The fingers pull this handle to close a pair of pruning shears, with up to 300 N at 100 mm from its hinge. With the hinge as datum, x along the handle and y toward the palm, it straddles a 10 mm thick jaw root, turns 53 degrees on a 4.9 mm pin, and stops against the back of the jaw when open. A second such pin at (30, 5.3) carries a roller 15.6 mm in diameter and 8 mm wide, which pushes back with up to 1,615 N; both pins are spread to 6 mm at the far end. The blade's 3 mm tail sinks into the handle behind the roller, as far as (53, -1.5). A thumb slider, 11.4 mm wide, moves 5 mm along x; its legs, when forward, span x = 48.8 to 62.5 and y = 5.7 to 9.9, and reach through to faces 6 mm either side of the middle. Wet outdoor use; 100,000 a year, and weight matters.

Jaw root, roller and tail all enter this handle from the palm side, so it is a channel open that way: an A380 die casting with one slide, painted.

The hollow steps down in width. It is 10.2 mm at the fork's floor for the jaw, about 8.7 mm at the roller's axle and about 5 mm for the tail. Draft of 1 to 2 degrees lets the slide out. The walls beside the roller are about 4.6 mm thick, so 1,615 N shared by both presses on the pin holes with only about 40 MPa, countersink allowed for.

Both 5 mm holes are drilled in line after casting and countersunk on the far side, where the pins spread flush. The web's front end meets the jaw as the opening stop.

A 12 mm wide rail carries the slider. Its slot, 18.7 × 4.2 mm, gives the 5 mm of travel, and a 0.6 mm ridge in the far wall makes the click. A finger scallop and a hooked end keep the hand from slipping.

CAD program (FreeCAD, mm):

```python
"""Lower handle."""

import FreeCAD as App
import Part
from FreeCAD import Vector
from math import cos, radians, sin, tan

AXLE = (30, 5.3)
HALF, DRAFT, CORE_DRAFT = 9, 2, 1
PIN_HOLE = 5
JAW_HALF = 5
CORE_R = 0.8
HANDLE = [(-9, 7.8, 7.5, 0.8), (-6, -7.5, 12, 0.9), (10, -15.3, 20, 1.4), (18, -15.3, 4, 2), (28, -4, 16, 3), (41, -6, 10, 3),
          (45.5, -10.4, 3, 2.7, 3.5), (53.5, -4.6, 16, 3.3, 4.5), (112, -7.2, 14, 3.3, 5.5), (124.5, -14.7, 3.3, 2.7, 8), (128.7, -7.5, 5.5, 2.7, 8),
          (116.5, 3, 7, 1.2, 3.5), (110, 1.5, 10, 1, 2), (41, 1.5, 0.6, 0.6), (40.7, 8, 20, 0.6), (41.8, 14.3, 0.9, 0.6), (39.3, 14.3, 0.9, 0.6),
          (37.5, 10.3, 2, 0.7)]
RAIL = [(38.5, 0, 1, 0.6), (114, -1, 1, 0.6), (114, 1.2, 1, 0.6), (101, 4.3, 90, 0.6), (73, 5.3, 2.5, 0.6), (72.3, 13.6, 1.5, 0.6),
        (40.3, 13.6, 1, 0.6)]
RAIL_HALF = 6
WEB_TIP = (2.5, -9)  # the web's front end, which stops the handle against the jaw
FORK = [(-30, -30), (WEB_TIP[0] - 0.5, -30), WEB_TIP, (14, -11), (18, -8.6), (19, 50), (-30, 50)]
BAY = [(16, -9), (17, -9), (25, -3.2), (38.5, -3), (39.5, 50), (15, 50)]  # room for the roller
CHANNEL = [(36, -2), (46, -5.5), (51, -4.8), (56, -2.3), (112, -3.6), (120, -7.3), (123, 50), (35, 50)]
FORK_HALF, BAY_HALF, CHANNEL_HALF = JAW_HALF + 0.1, 4.1, 2.6
SET_D = 6
LOCK_TRAVEL = 5
LOCK_AT = (48.8, 7.9)
POST_WIDE = 4
LOCK_SLOT = 4.2
DETENT = (56.6, 3)
GUIDE = (60.6, 1.9)
RIDGE_AT, RIDGE_HIGH, RIDGE_FLANK = 2.1, 0.7, 30  # the ridge that the nose clicks over, so far along its travel


def loop(corners, radii):
    """A closed wire with rounded corners."""
    arcs = []
    for k, (b, r) in enumerate(zip(corners, radii)):
        u, v = (b - corners[k - 1]).normalize(), (corners[(k + 1) % len(corners)] - b).normalize()
        half_turn = u.getAngle(v) / 2
        reach = r * tan(half_turn)
        middle = b + (v - u).normalize() * (r / cos(half_turn) - r)
        arcs.append((b - u * reach, middle, b + v * reach))
    edges = []
    for a, b in zip(arcs, arcs[1:] + arcs[:1]):
        edges += [Part.Arc(*a).toShape(), Part.makeLine(a[2], b[0])]
    return Part.Wire(edges)


def skin(wires, ruled=False):
    """The four-sided faces of a loft through the wires, without its end caps."""
    return Part.makeLoft(wires, False, ruled, False, 8).Faces


def cushion(outline, half):
    """A cast body: the outline, drafted both ways from the parting, with edges whose radius changes from corner to corner."""
    points = [Vector(row[0], row[1], 0) for row in outline]

    def level(rise, angle):
        corners, radii = [], []
        for k, row in enumerate(outline):
            corner, edge, depth = row[2], row[3], row[-1]
            u, v = (points[k] - points[k - 1]).normalize(), (points[(k + 1) % len(points)] - points[k]).normalize()
            z = rise * (half - depth * (1 - sin(radians(angle))))
            inset = z * tan(radians(DRAFT)) + edge * (1 - cos(radians(angle)))
            along = u + v
            point = points[k] + Vector(-along.y, along.x, 0) * (inset / (1 + u.dot(v)))
            corners.append(point + Vector(0, 0, z))
            radii.append(max(corner - inset, 0.3) if u.cross(v).z > 0 else corner)
        return loop(corners, radii)

    rounds = [level(1, angle) for angle in (0, 22.5, 45, 67.5, 90)]
    faces = [*skin([level(0, 0), rounds[0]], ruled=True), *skin(rounds), Part.Face(rounds[-1])]
    sewn = Part.makeCompound(faces + [face.mirror(Vector(0, 0, 0), Vector(0, 0, 1)) for face in faces])
    sewn.sewShape()
    solid = Part.makeSolid(sewn.Shells[0])
    if not solid.isValid():
        solid.fix(1e-7, 1e-7, 1e-7)
    return solid


def core(outline, half, start, draft=CORE_DRAFT):
    """What a slide leaves hollow: the outline, half thick each side at the height start, and thicker upward, the way that it is drawn."""
    lift = [half + (y - start) * tan(radians(draft)) for _, y in outline]
    wires = []
    for side in (-1, 1):
        points = [Vector(x, y, side * z) for (x, y), z in zip(outline, lift)]
        wires.append(Part.makePolygon(points + points[:1]))
    return Part.makeLoft(wires, True, True)


def handle_body():
    """The lower handle as the two die halves form it."""
    body = cushion(HANDLE, HALF).fuse(cushion(RAIL, RAIL_HALF))

    # the slider's slot
    upper = LOCK_AT[1] + POST_WIDE / 2
    length = sum(GUIDE) + LOCK_TRAVEL - LOCK_AT[0]
    spread = 2 * (RAIL_HALF + 1) * tan(radians(0.5))
    sections = []
    for z, grow in ((0, 0), (RAIL_HALF + 1, spread)):
        corner = Vector(LOCK_AT[0] - grow / 2, upper - LOCK_SLOT - grow / 2, z)
        sections.append(Part.makePlane(length + grow, LOCK_SLOT + grow, corner).OuterWire)
    slot = Part.makeLoft(sections, True, True)

    flank = 2 * RIDGE_HIGH / tan(radians(RIDGE_FLANK))
    crest = Vector(DETENT[0] + DETENT[1] / 2 + RIDGE_AT, upper - LOCK_SLOT + RIDGE_HIGH, 0)
    sections = []
    for z in (0, 0.1 - RAIL_HALF):
        inset = -z * tan(radians(0.5))
        top = crest + Vector(0, -inset / cos(radians(RIDGE_FLANK)), z)
        feet = [top + Vector(x, -2 * RIDGE_HIGH, 0) for x in (-flank, flank)]
        sections.append(loop([top, *feet], [0.5 - inset, 0.1, 0.1]))  # the feet are buried in the slot's floor
    ridge = Part.makeLoft(sections, True, True)
    return body.cut(slot).cut(slot.mirror(Vector(0, 0, 0), Vector(0, 0, 1))).fuse(ridge)


def handle_core():
    """The fork, the roller's bay and the channel behind them, drawn upward."""
    channel = core(CHANNEL, CHANNEL_HALF, 0, DRAFT)
    channel = channel.makeFillet(CORE_R, [e for e in channel.Edges if e.CenterOfMass.y < 40])
    return channel.fuse(core(BAY, BAY_HALF, WEB_TIP[1])).fuse(core(FORK, FORK_HALF, WEB_TIP[1]))


result = handle_body().cut(handle_core())
for x, y in ((0, 0), AXLE):
    base = Vector(x, y, -HALF)
    result = result.cut(Part.makeCylinder(PIN_HOLE / 2, 3 * HALF, base))
    result = result.cut(Part.makeCone(SET_D / 2, 0, SET_D / 2, base))

Part.show(result)
```
